- Stiffens the corner under a short boom that carries a bundle of hoses.
- Post: upright round steel tube, 80 mm across.
- Boom: 40 mm square steel tube, level, with its end cut square against the post. The two touch only along the post's foremost line.
- Datum: the point where the boom's underside meets that line. The post runs down from there, and the boom runs out 210 mm.
- Load: a 200 N pull downward, 185 mm out.
- All three pieces are welded and coated as one. Hoses pass nearby, so no sharp points.
- One per robot, 200 a year.

The load bends the corner with 200 N x 185 mm = 37 N m. The boom's square end meets a round post, and at its edges the gap is over 5 mm, so I don't want the weld there to carry everything. Over the boom's own 40 mm of height it would see about 925 N. A gusset that reaches 105 mm down the post raises the lever to 145 mm, and the force falls to about 255 N.

Along the boom it runs 70 mm, a third of the way. Both tips end in a 5 mm blunt edge, which gives the weld something to hold and leaves no point near the hoses.

The plate is 5 mm S235 and stands on the centre line, where it meets the post's surface squarely. It is laser-cut and tumbled, and needs no holes.

The model, in FreeCAD:

```python
"""Boom gusset. Z is the post's axis, and the boom runs out along +X; the brief's datum lies at (40, 0, 1730)."""

import FreeCAD as App
import Part
from FreeCAD import Vector

BOOM = (40, 40, 3, 5)
BOOM_LEVEL = 1750

low = BOOM_LEVEL - BOOM[1] / 2
corners = [(40, low - 105), (45, low - 105), (110, low - 5), (110, low), (40, low)]
points = [Vector(x, -2.5, z) for x, z in corners]
gusset = Part.Face(Part.makePolygon(points + points[:1])).extrude(Vector(0, 5, 0))

result = gusset
Part.show(result)
```
